- Job: one of two parallel plates, 5.2 mm apart, that form the fixed jaw and fixed handle of crimping pliers. This one carries the adjuster.
- Datum: jaw pivot, x toward the handle, y toward the moving jaw.
- Jaw pin: 7 mm, at (0, 0). Eccentric pin: 10 mm journal, at (50.5, -6).
- Die: shoulders bear on the edge at y = -7.5, from x = -48.5 to -16; its lip hangs in front of x = -50.7 and its back ends at x = -13.5; its M4 screw passes at (-33.5, -13), head outside.
- Jaw stop post at (5.5, -13.5); 3 mm spring anchor at (-1.5, -24).
- Adjusting wheel on the outer face: 13 notches at radius 9.3 round the eccentric, locked by an M2.5 screw in steps finer than a notch.
- Grip: slides over the tail. Its room lies between y = 0.1 and -20.3 at x = 76, and between y = -4.4 and -13.9 at x = 150; its catch window spans x = 93 to 102.
- Moving handle plates share this layer: stay below y = 7 from x = 35 to 65.
- Moving jaw plates step out into this layer too, from x = -10.3 forward with the jaw shut, and swing 21° open about the pivot: above y = 0, stay behind that step at every opening.
- Load on the pair: 4 kN at x = -48.4, or 6 kN at x = -20.
- 50,000 a year.

The plate is a beam from die to pivot. With 4 kN at x = -48.4, the pair carries 130 Nm at the inner end of the die seat. Two 2.5 mm plates about 19.7 mm deep there see 6 × 130,000 / (5 × 19.7²) = 400 MPa. The seat's inner corner gets a 3 mm radius because it concentrates that stress.

I estimate 800 MPa in the corner itself, so the C45 is hardened to about 45 HRC after blanking, and an endurance test must confirm it. Bores and die seat are ground afterwards, since hardening moves them.

Three 3 mm rivet holes, countersunk outside, tie the plates over spacers; one spacer is the jaw stop. The M4 screw has a 4.3 mm clearance hole.

For the wheel I drill four M2.5 holes instead of one, 34.6° apart. That is a notch and a quarter, so 13 notches give 52 settings. They lie 9.4 mm from the eccentric's centre and leave 3.1 mm of metal to its bore.

The tail follows the grip's room and carries two barbs in the window.

The part in CadQuery (millimetres):

```python
"""Far frame plate."""

from math import cos, radians, sin
import cadquery as cq


def polar(centre, radius, angle):
    return centre[0] + radius * cos(radians(angle)), centre[1] + radius * sin(radians(angle))


def turned(corner, angle, origin=(0, 0)):
    """A point or rounded corner, given on axes that stand at origin and are turned by angle."""
    return *polar(polar(origin, corner[0], angle), corner[1], angle + 90), *corner[2:]


T = 2.5
A = (0, 0)  # frame to jaw
D = (50.5, -6)  # eccentric pin in the frame
THROW_ANGLE = 205
MAIN_D = 7
JOURNAL_D = 10
PLAY = 0.2
SEAT_Y, JAW_NOSE, NOSE_ROUND = 7.5, -50, 1.5
DIE_SCREW = (-33.5, 13)
DIE_SCREW_HOLE = 4.3
FRAME_SCREW = (DIE_SCREW[0], -DIE_SCREW[1])
FIXED_GRIP, FIXED_ANGLE = (67, 2.7), -3
WINDOW_X = 26
WINDOW_END = 35.5
CORE_DRAFT = 0.009
TANG_SHOULDER, TANG_WAIST, TANG_END = (10, 22.5), (60, 13.2), (84, 12.2)  # the plates' outer edge in the grip
TANG_RIVET = (54, 8.5)
BARB_Y = 0.9


def tang_inner(x):
    return 2 + CORE_DRAFT * x


def on_fixed(corner):
    return turned((corner[0], -corner[1], *corner[2:]), FIXED_ANGLE, FIXED_GRIP)


ANCHOR_D = 3
RIVET_HEAD = 4.4
RIVET_D = 3
STOP_RIVET, FRAME_ANCHOR = (5.5, -13.5), (-1.5, -24)
FRAME_RIVETS = [STOP_RIVET, on_fixed((0, 16)), on_fixed(TANG_RIVET)]
TANG = [(*TANG_SHOULDER, 30), (*TANG_WAIST, 10), (*TANG_END, 2), (TANG_END[0], tang_inner(TANG_END[0]), 2),
        (WINDOW_END, tang_inner(WINDOW_END), 1.3), (WINDOW_END - 1.7, BARB_Y, 1.5), (WINDOW_X + 4.5, 2.8, 4),
        (WINDOW_X, BARB_Y - 0.1, 0.5), (WINDOW_X, 3.2, 0.6), (WINDOW_X - 6, tang_inner(WINDOW_X - 6), 4)]
FRAME = [(JAW_NOSE, -SEAT_Y, NOSE_ROUND), (JAW_NOSE, -12.7, 2), (-34.5, -24, 5), (-1.5, -29.7, 8), on_fixed((-10, 26.3, 30)),
         *map(on_fixed, TANG), on_fixed((-8.5, tang_inner(-8.5), 4)), (51.5, 6.3, 10), (43, 2.3, 10), (14.3, 2.3, 14),
         (4.3, 11, 9.5), (-8.2, 11, 9.3), (-9.6, -0.7, 2), (-12.8, -0.7, 1.3), (-12.8, -SEAT_Y, 3)]
NOTCHES = 13
NOTCH_R = 9.3
LOCK_HOLES = [polar(D, NOTCH_R + PLAY / 2, THROW_ANGLE + i * 1.25 * 360 / NOTCHES) for i in (-1, 0, 1, 2)]
LOCK_SCREW_D = 2.5


def outline(corners):
    points = [corner[:2] for corner in corners]
    sketch = cq.Sketch().polygon([*points, points[0]])
    for x, y, radius in corners:
        sketch = sketch.vertices(cq.selectors.NearestToPointSelector((x, y, 0))).fillet(radius).reset()
    return sketch


def plate(corners, holes, rivets):
    """A flat plate from z = 0 to T; its rivet holes are countersunk at z = 0."""
    part = cq.Workplane("XY").placeSketch(outline(corners)).extrude(T)
    for place, diameter in holes:
        part = part.cut(cq.Workplane("XY").moveTo(*place).circle(diameter / 2).extrude(T))
    return (
        part.faces("<Z").workplane(origin=(0, 0, 0))
        .pushPoints([(x, -y) for x, y in rivets])  # y points down when seen from below
        .cskHole(RIVET_D, RIVET_HEAD, 90)
    )


holes = [(A, MAIN_D), (D, JOURNAL_D), (FRAME_ANCHOR, ANCHOR_D), (FRAME_SCREW, DIE_SCREW_HOLE), *((hole, LOCK_SCREW_D) for hole in LOCK_HOLES)]

result = plate(FRAME, holes, FRAME_RIVETS)
```
